Along the front and back of a transformer core, at top and bottom, four clamps (1200 a year) squeeze the sheets together and hold the coils endwise; the upper pair also takes the crane's pull. From the middle of the clamp and its core-side face, bolts in 12.5 mm insulating sleeves cross the 600 mm long core at ±60 and ±180 mm, while on a line 35 mm out from that face stand M10 tie rods and, above them, M12 eyebolts at ±120 mm, M10 base bolts at ±213 mm, and coil support blocks, 30 mm wide and 50 mm deep, at ±40, ±200 and ±280 mm. Each rod pulls 2.4 kN and each eyebolt up to 2.3 kN, with 4 mm gussets across the clamp at ±96 mm to share the pull.

Bolts pass sideways and rods vertically, so a channel suits: its web presses the core and its legs take the rods. It is laser cut from 5 mm S235, folded, and painted once the gussets are welded in.

The legs are 60 mm long. The outside bend takes 10 mm, and the remaining 50 mm lies flat on the full depth of the blocks. The web is 80 mm high, which leaves room for a gooseneck punch at the second fold and 70 mm inside for the nuts of rod and eyebolt, one above the other. At 620 mm the clamp reaches 10 mm past the core at each end.

Between blocks 160 mm apart, a rod bends it with 2400 × 160 / 4 = 96 N·m. Over about 18.7 cm³ at the rod holes that is 5 MPa, so it stays nearly straight on the blocks.

Both legs have the same holes: 13.5 mm for rod or eyebolt and 11 mm for base bolts. With four 14 mm holes in the web, one piece fits all four places.

The part in CadQuery (millimetres):

```python
"""Yoke clamp. One reversible channel for all four places. The tie rods draw it onto the blocks, then the yoke bolts squeeze the core's laps."""

import cadquery as cq

PLATE = 4
FOOT_X = 213
CLEAR = {4: 4.5, 6: 6.6, 8: 9, 10: 11, 12: 13.5}  # clearance holes by thread
STACK = 114
LIMB_PITCH = 240
CLAMP_L = 620
CLAMP_H = 80
CLAMP_W = 60
CLAMP_T = 5
LINER_T = 1
BOLT_Y = 93
ROD_X = LIMB_PITCH / 2
YOKE_BOLT_X = (-180, -60, 60, 180)
YOKE_HOLE = 14
CLAMP_Y = STACK / 2 + LINER_T
SIDES = (-1, 1)
YOKE_HOLES = [(x, 0) for x in YOKE_BOLT_X]


def channel(length, web, leg, t=PLATE):
    """Folded plate along x: the web's back on z = 0, the legs toward +z."""
    inside = (
        cq.Workplane("XY", origin=(0, 0, t))
        .box(length, web - 2 * t, leg - t, centered=(True, True, False))
        .edges("|X and <Z")
        .fillet(t)
    )
    return (
        cq.Workplane("XY")
        .box(length, web, leg, centered=(True, True, False))
        .edges("|X and <Z")
        .fillet(2 * t)
        .cut(inside)
    )


result = channel(CLAMP_L, CLAMP_H, CLAMP_W, CLAMP_T)
result = result.cut(
    cq.Workplane("XY").pushPoints(YOKE_HOLES).circle(YOKE_HOLE / 2).extrude(CLAMP_W)
)

# base bolts; tie rods or eyebolts
for x, d in ((FOOT_X, 10), (ROD_X, 12)):
    result = result.cut(
        cq.Workplane("XZ")
        .pushPoints([(s * x, BOLT_Y - CLAMP_Y) for s in SIDES])
        .circle(CLEAR[d] / 2)
        .extrude(CLAMP_H, both=True)
    )
```
